Fairing for the underside of an underwater vehicle's tail, flooded, removed whenever the electronics are serviced. Datum: the hull's axis; x aft, z up; both sides alike.
- It meets the front fairing at x = 117 and may reach x = 300.
- Frame plates lie between z = −4 and 4. Above them the upper tail has M4 inserts at (135, ±84) and (210, ±84), starting at z = 4.
- Side pods bear at y = ±112, each with an M4 screw at (207, −29). Thruster rings of 111 mm lie flat, their axes upright, at (136, ±161).
- The hull's end cap has its outer face at x = 136, with lead plugs reaching x = 172.
- A vent plug, 46 mm below the axis and ending at x = 152, is worked by hand before each dive with this fairing on.
- Two 6 mm leads a side, with 15 mm plugs, leave low down near (180, ±93, −53). Their clamp is 32 x 30 mm, with two screws 22 mm apart.
- 20 needed a year.

Frequent removal and hand access decide this piece. It is a 3 mm skin of sintered PA12, painted, since a mould would not pay at 20 a year.

Four posts carry M4 screws put in from below. Their heads seat at z = −22 in 8.5 mm wells, and the screws run on through the frame into the upper tail. One set of 35 mm screws thus holds both halves.

A hatch of 50 x 44 mm under the vent plug, centred at x = 165, lets fingers in. It drains the tail too.

For the leads, a pad 7 mm thick on each side faces down, 27 degrees outward and 9 degrees aft. That gives the clamp a flat seat on a curved skin and its screws enough depth to bite. The port of 22 x 16 mm passes a 15 mm plug beside the first 6 mm lead. Each side pod's screw gets an M4 insert in its own boss.

The part in FreeCAD (millimetres):

```python
"""Lower tail."""

import math
import FreeCAD as App
import Part
from FreeCAD import Vector

SIDES = (1, -1)
PRINT_GAP = 0.3
CLEAR = {2: 2.4, 2.5: 2.9, 3: 3.4, 4: 4.5, 5: 5.5}  # clearance holes
PILOT = {2: 1.6, 2.2: 1.7, 2.5: 2, 2.9: 2.3}  # for thread-forming screws
INSERT_D, INSERT_L = 5, 8  # the stock M4 insert is made for a hole of this size; its knurl is left out
SHELL_ROWS = [
    (-261, 88, 2.0, 88, 88, 88, 88),
    (-240, 103, 2.1, 99, 97, 101, 99),
    (-210, 119, 2.2, 110, 102, 110, 100),
    (-170, 138, 2.5, 119, 86, 115, 80),
    (-110, 178, 3.6, 124, 58, 116, 50),
    (-50, 200, 4.6, 123, 50, 113, 42),
    (10, 204, 5.0, 119, 48, 108, 40),
    (70, 200, 4.6, 110, 45, 101, 39),
    (136, 172, 4.0, 93, 42, 92, 39),
    (190, 142, 3.6, 74, 40, 78, 39),
    (235, 123, 3.6, 55, 38, 52, 35),
    (262, 112, 3.6, 39, 30, 33, 27),
    (274, 104, 3.6, 25, 21, 21, 19),
    (280, 96, 3.6, 11, 10, 10, 9),
]
HUMP_Y = 150  # where back and belly run out into the wing
WALL = 3
TAIL_SEAM_X = 117
TAIL_POSTS = [(135, 84, -22), (210, 84, -22)]  # screwed from below
POST_D, WELL_D = 13, 8.5
GLAND_CORNER = 6
GLAND_PITCH = 22
VENT_HATCH_X, VENT_HATCH = 165, (50, 44)  # a hand reaches the vent plug through it
TAIL_PORT_AT, TAIL_PORT_TILT, TAIL_PORT, TAIL_GLAND_SIZE, TAIL_PAD_T = (180, 93, -53), (27, 9), (22, 16), (32, 30), 7  # for the rear thrusters' leads
RING_D = 111
REAR_V = (136, 161)
REAR_ROOT_Y = 112
REAR_ROOT_X = (196, 232)
REAR_WEB_IN = [(170, 120), (REAR_ROOT_X[0], REAR_ROOT_Y)]
REAR_POD_SCREWS = [(207, REAR_ROOT_Y, -29)]
BOSS_D = 11
BOSS_L = 13
RAIL_T = 8
X = Vector(1, 0, 0)
Y = Vector(0, 1, 0)
Z = Vector(0, 0, 1)

TAIL_GLANDS = [
    App.Placement(
        Vector(TAIL_PORT_AT[0], s * TAIL_PORT_AT[1], TAIL_PORT_AT[2]),
        App.Rotation(X, 180 + s * TAIL_PORT_TILT[0]) * App.Rotation(Y, TAIL_PORT_TILT[1]),
    )
    for s in SIDES
]
GLAND_SCREWS = [(0, s * GLAND_PITCH / 2) for s in SIDES]


def running_sum(steps):
    """The distance covered at the start and after each step."""
    out = [0]
    for step in steps:
        out.append(out[-1] + step)
    return out


def smooth(rows, count):
    """Rows at even steps, on curves that pass through the given ones without overshoot."""
    steps = [math.hypot(b[0] - a[0], max(abs(v - u) for u, v in zip(a[1:4], b[1:4]))) for a, b in zip(rows, rows[1:])]
    rates = [[(v - u) / h for u, v in zip(a, b)] for a, b, h in zip(rows, rows[1:], steps)]
    slopes = [rates[0], *([2 * p * q / (p + q) if p * q > 0 else 0 for p, q in zip(a, b)] for a, b in zip(rates, rates[1:])), rates[-1]]
    starts, out = running_sum(steps), []
    for i in range(count):
        s = i * starts[-1] / (count - 1)
        k = min(sum(start <= s for start in starts), len(steps)) - 1
        t, h = (s - starts[k]) / steps[k], steps[k]
        out.append([(1 + 2 * t) * (1 - t) ** 2 * a + t * (1 - t) ** 2 * h * p + t * t * (3 - 2 * t) * b + t * t * (t - 1) * h * q for a, b, p, q in zip(rows[k], rows[k + 1], slopes[k], slopes[k + 1])])
    return out


def spline(points, ways):
    """A cubic through points at whole parameters, with the given derivatives at its ends."""
    last = len(points) - 1
    poles = [points[0] + ways[0] * (1 / 3), *points[1:-1], points[-1] - ways[1] * (1 / 3)]
    # the poles settle well below any tolerance in this many rounds
    for _ in range(40):
        for k in range(1, last):
            if k == 1:
                poles[k] = (points[k] * 12 - poles[k - 1] * 3 - poles[k + 1] * 2) * (1 / 7)
            elif k == last - 1:
                poles[k] = (points[k] * 12 - poles[k - 1] * 2 - poles[k + 1] * 3) * (1 / 7)
            else:
                poles[k] = (points[k] * 6 - poles[k - 1] - poles[k + 1]) * (1 / 4)
    curve = Part.BSplineCurve()
    curve.buildFromPolesMultsKnots(
        [points[0], *poles, points[-1]],
        [4] + [1] * (last - 1) + [4],
        [float(k) for k in range(last + 1)],
        False,
        3,
    )
    return curve.toShape()


def section(x, half, full, crown, wing, up, base):
    """One half of the outline across the shell: a rounded wing with a hump on it."""
    fine = []
    for k in range(401):
        c, s = math.cos(k * math.pi / 400), math.sin(k * math.pi / 400) if 0 < k < 400 else 0
        y = half * math.copysign(abs(c) ** (2 / full), c)
        hump = max(1 - (y / HUMP_Y) ** 2, 0) ** 2
        fine.append(Vector(x, y, up * (base + (wing - base + (crown - wing) * hump) * s ** (2 / full))))
    run = running_sum([(b - a).Length for a, b in zip(fine, fine[1:])])
    points, i = [fine[0]], 0
    for k in range(1, 20):
        s = run[-1] * k / 20
        while run[i + 1] <= s:
            i += 1
        points.append(fine[i] + (fine[i + 1] - fine[i]) * ((s - run[i]) / (run[i + 1] - run[i])))
    points.append(fine[-1])
    ways = [Z * (way * up * run[-1] / 20) for way in SIDES]
    return Part.Wire([spline(points, ways), Part.makeLine(points[-1], points[0])])


def skin(up, inset=0):
    """The shell's body above (up = 1) or below the parting; with an inset, the room that far inside it."""
    rows = [(r[0], r[1], *(r[3:5] if up > 0 else r[5:7]), r[2]) for r in SHELL_ROWS]
    if inset:
        near = [(rows[max(k - 1, 0)], rows[min(k + 1, len(rows) - 1)]) for k in range(len(rows))]
        rows = [(r[0], *(r[i] - inset * math.hypot(1, (b[i] - a[i]) / (b[0] - a[0]), 0.5 * (i > 1)) for i in (1, 2, 3)), r[4]) for r, (a, b) in zip(rows, near)]
        rows = [(rows[0][0] - 0.5, *rows[0][1:]), *rows[1:-1]]
    wires = [section(x, half, full, crown, wing, up, -1 if inset else 0) for x, half, crown, wing, full in smooth(rows, 34)]
    return Part.makeLoft(wires, True, False, False, 8)


def pod_notches(grow=0):
    """What the rear pods take out of the shell."""
    far, deep, r = 300, 150, RING_D / 2 + PRINT_GAP
    plan = [REAR_V, *[(x - 1, y) for x, y in REAR_WEB_IN], (far, REAR_ROOT_Y), (far, far), (REAR_V[0], far)]
    face = Part.Face(Part.makePolygon([Vector(x, y, 0) for x, y in plan + plan[:1]]))
    if grow:
        face = face.makeOffset2D(grow, 2)  # sharp corners
    web = face.translated(Vector(0, 0, -deep)).extrude(Vector(0, 0, 2 * deep))
    ring = Part.makeCylinder(r + grow, 2 * deep, Vector(REAR_V[0], REAR_V[1], -deep))
    notch = web.fuse(ring).removeSplitter()
    return [notch, notch.mirror(Vector(0, 0, 0), Y)]


def rounded_block(size, corner, depth):
    """A block with rounded corners, down from the origin."""
    block = Part.makeBox(size[0], size[1], depth, Vector(-size[0] / 2, -size[1] / 2, -depth))
    return block.makeFillet(corner, [e for e in block.Edges if e.BoundBox.ZLength > depth / 2])


far = 150
posts = [(x, s * y, seat) for x, y, seat in TAIL_POSTS for s in SIDES]
bosses = [(Vector(x, s * y, z), Y * s) for x, y, z in REAR_POD_SCREWS for s in SIDES]

# the room inside, from just ahead of the seam and between the pods, less what stands in it
room = skin(-1, WALL).common(Part.makeBox(200, 260, far + 0.5, Vector(TAIL_SEAM_X - 10, -130, -far)))
for notch in pod_notches(WALL):
    room = room.cut(notch)
for x, y, _ in posts:
    room = room.cut(Part.makeCylinder(POST_D / 2, far, Vector(x, y, -RAIL_T / 2), Z * -1))
for at, out in bosses:
    room = room.cut(Part.makeCylinder(BOSS_D / 2, BOSS_L, at, out * -1))

piece = skin(-1).common(Part.makeBox(300 - TAIL_SEAM_X, 600, 400, Vector(TAIL_SEAM_X, -300, -200)))
piece = piece.fuse([Part.makeCylinder(BOSS_D / 2 + 1, 2 * BOSS_L, at - out * BOSS_L, out) for at, out in bosses])
piece = piece.cut(room)
piece = piece.cut(pod_notches())

# screw wells, clearance holes and inserts
holes = []
for x, y, seat in posts:
    holes.append(Part.makeCylinder(WELL_D / 2, far, Vector(x, y, seat), Z * -1))
    holes.append(Part.makeCylinder(CLEAR[4] / 2, 40, Vector(x, y, seat), Z))
for at, out in bosses:
    holes.append(Part.makeCylinder(INSERT_D / 2, INSERT_L + 2, at, out * -1))
piece = piece.cut(holes)

# pads for the glands
pad = rounded_block(TAIL_GLAND_SIZE, GLAND_CORNER, TAIL_PAD_T)
piece = piece.fuse([pad.transformed(frame.toMatrix()) for frame in TAIL_GLANDS])

# the opening under each gland, and the pilot holes of its two screws
opening = [rounded_block(TAIL_PORT, 4, TAIL_PAD_T)]
opening += [Part.makeCylinder(PILOT[2.9] / 2, TAIL_PAD_T, Vector(x, y, -TAIL_PAD_T)) for x, y in GLAND_SCREWS]
piece = piece.cut([tool.transformed(frame.toMatrix()) for frame in TAIL_GLANDS for tool in opening])

# vent hatch
piece = piece.cut(rounded_block(VENT_HATCH, 12, 80).translated(Vector(VENT_HATCH_X, 0, -20)))

result = piece.removeSplitter()
Part.show(result)
```
